Needed: 24 a year of the hub that joins a helicopter's main gear to its one-way clutch, so that the rotor can overrun a stopped motor.

Measure from the hub's lower end, on the mast's axis.

- Clutch: a sprag insert, 15 x 23 x 12 mm, which runs directly between the 15 mm mast and this hub, from 5 to 17 mm.
- Bearings: two of 15 x 24 x 5 mm, at 0 to 5 and 17 to 22 mm. They centre the hub on the mast and must keep their running play.
- Gear: an acetal wheel with a 29.1 mm bore, whose lower edge has a bevel of 0.8 mm that clears the root of a flange. Its 6 mm web rests at 8 mm height, with six holes for M4 on a 46 mm circle. Openings in the web begin 30 mm from the axis.
- Load: 36 N m at 1,450 rpm, always in one direction.
- Outdoors, dry, dusty.

Sprags wedge against the bore itself, so it must be hard and round. The hub is turned from 16MnCr5; then the bore is case-hardened and ground, to 23 mm for the sprags and to 23.99 mm for the bearings. Steel gives little, so a tighter fit would take up the bearings' play.

The body is 29 mm outside. That leaves 3 mm of wall round the sprags and 2.5 mm round the bearings, and it pilots the gear with 0.1 mm of play.

A 54 mm flange, from 4 to 8 mm height, carries the gear's web and stays clear of the web's openings. It is 4 mm thick and has six M4 threads. At 36 N m each screw passes 36 / (6 × 0.023) = 261 N. The flange's roots are eased by 0.6 mm, since a sharp corner could crack in the quench.

The part in CadQuery (millimetres):

```python
"""Clutch hub."""

import cadquery as cq

LEAD_IN = 0.3

BEARINGS = {"6902": (15, 28, 7), "6802": (15, 24, 5), "6804": (20, 32, 7), "6800": (10, 19, 5), "688": (8, 16, 5), "686": (6, 13, 5), "626": (6, 19, 6),
            "6807": (35, 47, 7), "MR105": (5, 10, 4), "F686": (6, 13, 5)}
CLUTCH_L = 22
CLUTCH_D = 29
CLUTCH_FLANGE = 54
CLUTCH_PCD = 46
FLANGE_FROM = 4
FLANGE_TO = 8
SPRAG_D = 23
FLANGE_ROOT = 0.6
CLUTCH_FIT = 0.01  # the seats are ground to tolerance M6: steel gives little, and a tighter fit would close the bearings' play
CLUTCH_SEAT = BEARINGS["6802"][1] - CLUTCH_FIT
CLUTCH_SEAT_L = BEARINGS["6802"][2]
CLUTCH_PROFILE = [(CLUTCH_SEAT + 2 * LEAD_IN, 0), (CLUTCH_D, 0), (CLUTCH_D, FLANGE_FROM - FLANGE_ROOT), (CLUTCH_D + 2 * FLANGE_ROOT, FLANGE_FROM), (CLUTCH_FLANGE, FLANGE_FROM),
                  (CLUTCH_FLANGE, FLANGE_TO), (CLUTCH_D + 2 * FLANGE_ROOT, FLANGE_TO), (CLUTCH_D, FLANGE_TO + FLANGE_ROOT),
                  (CLUTCH_D, CLUTCH_L - LEAD_IN), (CLUTCH_D - 2 * LEAD_IN, CLUTCH_L), (CLUTCH_SEAT + 2 * LEAD_IN, CLUTCH_L), (CLUTCH_SEAT, CLUTCH_L - LEAD_IN),
                  (CLUTCH_SEAT, CLUTCH_L - CLUTCH_SEAT_L), (SPRAG_D, CLUTCH_L - CLUTCH_SEAT_L), (SPRAG_D, CLUTCH_SEAT_L), (CLUTCH_SEAT, CLUTCH_SEAT_L), (CLUTCH_SEAT, LEAD_IN)]

hub = (
    cq.Workplane("XZ")
    .polyline([(d / 2, z) for d, z in CLUTCH_PROFILE])
    .close()
    .revolve(360, (0, 0, 0), (0, 1, 0))
)
holes = (
    cq.Workplane("XY")
    .polarArray(CLUTCH_PCD / 2, 0, 360, 6)
    .circle(4 / 2)
    .extrude(CLUTCH_L)
)

result = hub.cut(holes)
```
